One side of a 700 mm roller conveyor needs a plate that holds the fixed roller axles; positions run from its left end and from the axles' height. Nine axles follow at 49 mm and every 77 mm after it, all with M8 end bolts except the third, a motor with an M12 stud; cross ties bolt on with M8 at 87.5 and 680 mm, 69 mm down, a leg takes a second M8 bolt at 87.5 mm, 34 mm down, and the right end rests on a beam 91 mm down. A junction box needs M4 threads at 353 and 423 mm, 60 mm down, and photocells, which stand on the outer face and reach 90 to 180 mm above the axles, need them at 87.5, 305, 626.5 and 688 mm, 5 mm up; packages of 50 kg ride 25 mm above the axles and may lie over the plate up to the photocells' lenses, 2 mm short of that face, in a dry hall, with 12 plates a year.

All the interfaces are holes in one plane, so this is a flat plate cut by laser, with the small threads tapped afterwards. Stainless 304 needs no paint that packages could scrape off; it is only passivated.

The lower edge is set by the beam, 91 mm down. The upper edge stops 19 mm above the axles, 6 mm below the packages, so a wide one can lie over it without rubbing. Nearer than 2 mm to the outer face it would strike the photocells' lenses.

At 4 mm thick and 110 mm high, the plate spans 592 mm between leg and right support. Even a whole package borne by this one plate at mid-span, 490 N, gives only 73 Nm and about 11 MPa through an axle hole. The same thickness gives M4 screws one diameter of thread.

M8 holes are 9 mm and the motor's is 12.5 mm. The corners are rounded by 2 mm.

The part in CadQuery (millimetres):

```python
"""Infeed front plate."""

import cadquery as cq

CLEAR = {8: 9}  # ISO 273 clearance holes
ROLLER_PITCH = 77
BED_T = 4
BED_TOP = 19
BED_BOTTOM = -91
BED_TIE_Z = -69
BRACKET_Z = -34
CELL_Z = 5
BOX_Z = -60
BOX_SCREWS = (-35, 35)
BOX_OFFSET = 185


def gaps(first, *numbers):
    """The places midway behind these rollers."""
    return tuple(first + (n + 0.5) * ROLLER_PITCH for n in numbers)


GAP_S = 688  # the last photocell, whose light a package breaks if it stands in the gap to the next conveyor
length, first, count, motor = 700, 49, 9, 2
ties = (*gaps(first, 0), 680)
screws = (*gaps(first, 0, 7), GAP_S)
GAUGE_S = 305

rollers = [first + n * ROLLER_PITCH for n in range(count)]
box_place = rollers[motor] + BOX_OFFSET
photocells = [*screws, GAUGE_S]

result = (
    cq.Workplane("XY")
    .moveTo(0, BED_BOTTOM)
    .rect(length, BED_TOP - BED_BOTTOM, centered=False)
    .extrude(BED_T)
    .edges("|Z")
    .fillet(2)
    .pushPoints([(s, 0) for s in rollers] + [(s, BED_TIE_Z) for s in ties])
    .circle(CLEAR[8] / 2)
    .cutThruAll()
    .pushPoints([(ties[0], BRACKET_Z)])  # second bolt of the leg
    .circle(CLEAR[8] / 2)
    .cutThruAll()
    .pushPoints([(rollers[motor], 0)])
    .circle(12.5 / 2)
    .cutThruAll()
    .pushPoints([(box_place + dx, BOX_Z) for dx in BOX_SCREWS] + [(s, CELL_Z) for s in photocells])
    .circle(4 / 2)
    .cutThruAll()
)
```
